A slewing pinion turns in a housing that is open at the top. We need its lid, which must also complete the rim that a rubber V-ring's lip rubs on.

Datum: the slewing axis, with y towards the pinion; heights count from the rim, up positive.

- Ring housing: outside radius 136.5, inside 130.5, top at 0. It has a gap of 17.5° each side of the y axis.
- Pinion hood: a U-shaped wall, outside radius 45 round (0, 158), with straight legs running back to the ring housing. Its top is at -3.
- Pinion: top at -4, tip radius 38.
- Big gear: tip radius 128, reaching up to -0.5. The V-ring's seat, radius 129, turns directly above it.
- The head turns 8 above the rim.

The lip runs at radius 135.5. Rubble and water fall on the lid, and grease lies below. Quantity: 250 a year.

The lid has to close the hood and carry the seal's track across the housing's gap, both at one height. One flat plate does both: 3 mm S355, laser-cut. It fills the step between hood and rim, so its top is flush with the rim and the pinion turns 1 mm below.

Its outer edge follows the hood at 45 mm radius. Towards the ring it stops 0.2 mm outside the housing, which leaves a seam to weld. In the gap a tongue reaches in to radius 130.5, the housing's own inside, so the track keeps its full 6 mm width. The tongue spans 17.4° each side, a tenth of a degree short of the gap's ends, so it drops in.

The big gear's tips pass 2.5 mm inside the tongue, and the V-ring's seat 1.5 mm. The welds across the track must be dressed flat, or they will wear the lip. So must the short seams along the housing's outside: their middle lies only 1.1 mm outside the lip, and a bead is wider than that.

The model, in build123d:

```python
"""Pinion lid. Its tongue closes the gap in the rim that the large V-ring runs on.

The slewing axis is the origin, y towards the pinion; z = 0 is the lid's mid-plane, 1.5 below the rim."""

from math import cos, radians, sin
from build123d import *

def polar(radius, angle, centre=(0, 0)):
    return centre[0] + radius * cos(radians(angle)), centre[1] + radius * sin(radians(angle))


WELD_GAP = 0.2  # between the lid's edge and the ring housing's outside; the weld beads are left off
MODULE = 4
RING_TEETH = 62
PINION_TEETH = 17
MOTOR_Y = MODULE * (RING_TEETH + PINION_TEETH) / 2
HOUSING_R, HOUSING_T, HOUSING_GAP = 136.5, 6, 17.5  # half the gap at the pinion, degrees
HOOD_R = 41
HOOD_T = 4
HOOD_LID_T = 3

with BuildPart() as part:
    with BuildSketch():
        with Locations((0, MOTOR_Y - HOOD_R)):
            SlotCenterToCenter(2 * HOOD_R, 2 * (HOOD_R + HOOD_T), rotation=90)
        Circle(HOUSING_R + WELD_GAP, mode=Mode.SUBTRACT)
        Polygon((0, 0), *[polar(HOUSING_R + 8, 90 + side * (HOUSING_GAP - 0.1)) for side in (-1, 1)], align=None)
        Circle(HOUSING_R - HOUSING_T, mode=Mode.SUBTRACT)
    extrude(amount=HOOD_LID_T / 2, both=True)

result = part.part
```
